Background: a sheet-feeding gantry has four posts. This member joins two of them along the top and carries one end of the gantry's middle cross beam.

Requirements, measured from the member's middle:
- Rests on two 80 x 80 mm posts centred at ±1,560 mm; the frame is 3,200 mm long outside.
- At 0 mm the cross beam butts against the inner face. Its end is 80 wide and 120 high, with four cores for M8 screws at ±20 mm along this member and ±40 mm in height.
- At each end a 6 mm corner plate lies on the end face, with four 9 mm holes at ±20 mm across and ±40 mm in height.
- On the outer face, corner plates have holes 40 and 170 mm from each end, at ±40 mm in height.
- The cross beam presses down with up to 1.5 kN.
- The frame is aligned on site with hand tools.
- Dry, dusty hall; 60 a year.

Every joint lies on a 40 mm grid, so a stock slotted 80 x 120 profile in 6063-T6 fits as it comes. It is sawn to 3,200 mm from ready-anodised lengths. The 120 mm side stands upright: 1.5 kN at mid-span gives about 1.2 kN m, and for a solid bar of this shape standing is 2.25 times as stiff as lying.

The outer corner plates clamp to the slots, which allows for alignment and needs no drilling. The end plates screw into the four corner cores, tapped M8 and 28 mm deep at both ends.

The cross beam's screws have their heads inside this beam's inner slots, where no key reaches them from the side. Four 7 mm holes through the 80 mm width, at ±20 and ±40 mm, let a key in from outside to draw them tight.

The model, in build123d:

```python
"""Side beam."""

from functools import cache
from build123d import *

GRID, CORE_D, PROFILE_R = 40, 6.8, 3
SLOT_W, SLOT_LIP, SLOT_ROOM, SLOT_KNEE, SLOT_FLOOR, SLOT_DEPTH = 8.2, 4, 20, 8, 14, 11
PROFILE_WALL = 2.5
BEAM_W = 80
BEAM_H = 120
SLOT, OUTER_SLOT = GRID / 2, GRID  # slots beside the middle of an 80 face and of a 120 face
FRAME_L = 3200
KEY_HOLE = 7  # lets a key reach the screw heads that sit in the far slots
CORE_TAP = 28
HANG = (Align.CENTER, Align.CENTER, Align.MAX)
EAST = (1, 0, 0)
BACK = (0, 1, 0)
FRONT = (0, -1, 0)
UP = (0, 0, 1)
BOTH = (-1, 1)


def at(point, z=UP, x=None):
    """A place whose own z and x point the given ways."""
    return Location(Plane(point, x_dir=x or (BACK if abs(z[0]) > 0.5 else EAST), z_dir=z))


def pattern(w, h, x=0, y=0):
    return [(x + i * w / 2, y + j * h / 2) for i in BOTH for j in BOTH]


def spaced(length, pitch):
    """Stations at that pitch, even about the middle of the length."""
    count = int((length - 40) // pitch) + 1
    return [(k - (count - 1) / 2) * pitch for k in range(count)]


def drill(points, out, d, depth):
    """Plain holes from points on a face that looks toward out."""
    with Locations(*[at(p, out) for p in points]):
        Cylinder(d / 2, depth, align=HANG, mode=Mode.SUBTRACT)


def pierce(points, d):
    """Round holes in a sketch."""
    with Locations(*points):
        Circle(d / 2, mode=Mode.SUBTRACT)


def cells(w, h):
    return [(x, y) for x in spaced(w + 1, GRID) for y in spaced(h + 1, GRID)]


@cache
def profile_section(w, h):
    """Slotted profile: a slot and a core every 40 mm, hollow between them."""
    slot = [(SLOT_W / 2, 1), (SLOT_W / 2, -SLOT_LIP), (SLOT_ROOM / 2, -SLOT_LIP), (SLOT_ROOM / 2, -SLOT_KNEE), (SLOT_FLOOR / 2, -SLOT_DEPTH)]
    side, core = SLOT - SLOT_ROOM / 2 - PROFILE_WALL, SLOT - SLOT_FLOOR / 2
    room = [(side, -PROFILE_WALL), (side, -SLOT_KNEE - 1), (core, -SLOT_DEPTH - 3.5), (core, -SLOT - SLOT_FLOOR)]
    faces = [(Rot(0, 0, turn), *((w, h) if turn % 180 == 0 else (h, w))) for turn in (0, 90, 180, 270)]
    with BuildSketch() as section:
        RectangleRounded(w, h, PROFILE_R)
        with Locations(*[turn * Pos(u, deep / 2) for turn, wide, deep in faces for u in spaced(wide + 1, GRID)]):
            Polygon(*slot[::-1], *[(-u, v) for u, v in slot], align=None, mode=Mode.SUBTRACT)
        if w > GRID:
            with Locations(*[turn * Pos(u + SLOT, deep / 2) for turn, wide, deep in faces for u in spaced(wide + 1, GRID)[:-1]]):
                Polygon(*room[::-1], *[(-u, v) for u, v in room], align=None, mode=Mode.SUBTRACT)
            Rectangle(w - GRID - SLOT_FLOOR, h - GRID - SLOT_FLOOR, mode=Mode.SUBTRACT)
        with Locations(*pattern(w - SLOT_ROOM / 2, h - SLOT_ROOM / 2)):
            Rectangle(2 * PROFILE_WALL, 2 * PROFILE_WALL, mode=Mode.SUBTRACT)
        pierce(cells(w, h), CORE_D)
    return section.sketch


def profile(w, h, length):
    """A length of profile along X, about its middle."""
    extrude(Plane.YZ * profile_section(w, h), length / 2, both=True)


BEAM_CORES = pattern(2 * SLOT, 2 * OUTER_SLOT)


def tap_cores(length):
    for end in BOTH:
        drill([(end * length / 2, y, z) for y, z in BEAM_CORES], (end, 0, 0), 8, CORE_TAP)


BEAM_KEY_HOLES = [(x, -BEAM_W / 2, z) for x, z in BEAM_CORES]


@cache
def make_side_beam():
    with BuildPart() as beam:
        profile(BEAM_W, BEAM_H, FRAME_L)
        tap_cores(FRAME_L)
        drill(BEAM_KEY_HOLES, FRONT, KEY_HOLE, BEAM_W)
    return beam.part


result = make_side_beam()
```
